Close the outer end of the wheel hubs on a tracked model, and hide the screws inside. The same cap should serve twelve road wheels and two drive sprockets, so we want 140 a year.

Take the hub's outer face as datum.
- The nylon hub is 13 mm outside, with a reamed 10 mm seat.
- In a road wheel a screw head, 7 mm in diameter, comes to 0.5 mm below the face. A bush flange lies 3.8 mm down. The wheel can slide 0.3 mm either way along the screw.
- In a sprocket a brass hub fills the seat from 3.5 mm down. A 7 mm washer and a smaller screw head stand on it.

The wheel turns round a fixed screw, so the cap mustn't touch the head. It sees grit and knocks but no working load. Volunteers must be able to prise it out and put it back. It should be off-white without painting.

One cap for both hubs means that the shallower one decides: with brass at 3.5 mm, the spigot can be 3 mm long. I turn it from off-white acetal bar. That needs no mould or paint, and acetal stands being pressed in and prised out.

The spigot is 10.08 mm for the 10 mm seat, a light press between two plastics, with a 0.3 mm lead. Its bore is 7.5 mm, leaving 0.25 mm round the 7 mm screw head. The wall is then about 1.3 mm and can give a little as it goes in. The bore ends level with the hub's face, so the head has 0.5 mm in front of it, and still 0.2 mm when the wheel has slid 0.3 mm inward.

A 12 mm flange stops the cap on the 13 mm hub. Its edge is 1 mm thick, and from there the face slopes up to a 7 mm flat at 1.6 mm.

A plain flange would give no hold for prising the cap out: it lies flat on the hub and ends 0.5 mm inside the hub's edge, so a screwdriver can't get under it. So I mill a notch into its underside, 3 mm wide and 0.5 mm deep. It runs 0.9 mm in from the edge, just short of the spigot. A 2.5 mm screwdriver, 0.4 mm thick at the tip, fits in it and lifts the cap with a twist. The 1 mm edge leaves 0.5 mm over the notch, where a 0.6 mm edge would leave only 0.1 mm.

The part in build123d (millimetres):

```python
"""Hub cap."""

from build123d import *

SOFT_PRESS = 0.08  # interference in plastics
CAP_D = 12
CAP_SEAT = 10
CAP_SEAT_L = 3
CAP_WALL = 1.25
CAP_H = 1.6
CAP_EDGE = 1
NOTCH = (3, 0.5, 0.9)  # width, depth, and length in from the flange's edge


def turned(*profile):
    """A solid of revolution about z from (diameter, z) corners."""
    with BuildPart() as part:
        with BuildSketch(Plane.XZ):
            Polygon(*[(d / 2, z) for d, z in profile], align=None)
        revolve(axis=Axis.Z)
    return part.part


def cap_profile(d, bore):
    seat, hollow = bore + SOFT_PRESS, bore - 2 * CAP_WALL
    return (0, 0), (hollow, 0), (hollow, -CAP_SEAT_L), (seat - 0.6, -CAP_SEAT_L), (seat, 0.3 - CAP_SEAT_L), (seat, 0), (d, 0), (d, CAP_EDGE)


with BuildPart() as cap:
    add(turned(*cap_profile(CAP_D, CAP_SEAT), (7, CAP_H), (0, CAP_H)))
    wide, deep, long = NOTCH
    with Locations((CAP_D / 2, 0, 0)):  # a screwdriver prises the cap out here
        Box(2 * long, wide, deep, align=(Align.CENTER, Align.CENTER, Align.MIN), mode=Mode.SUBTRACT)

result = cap.part
```
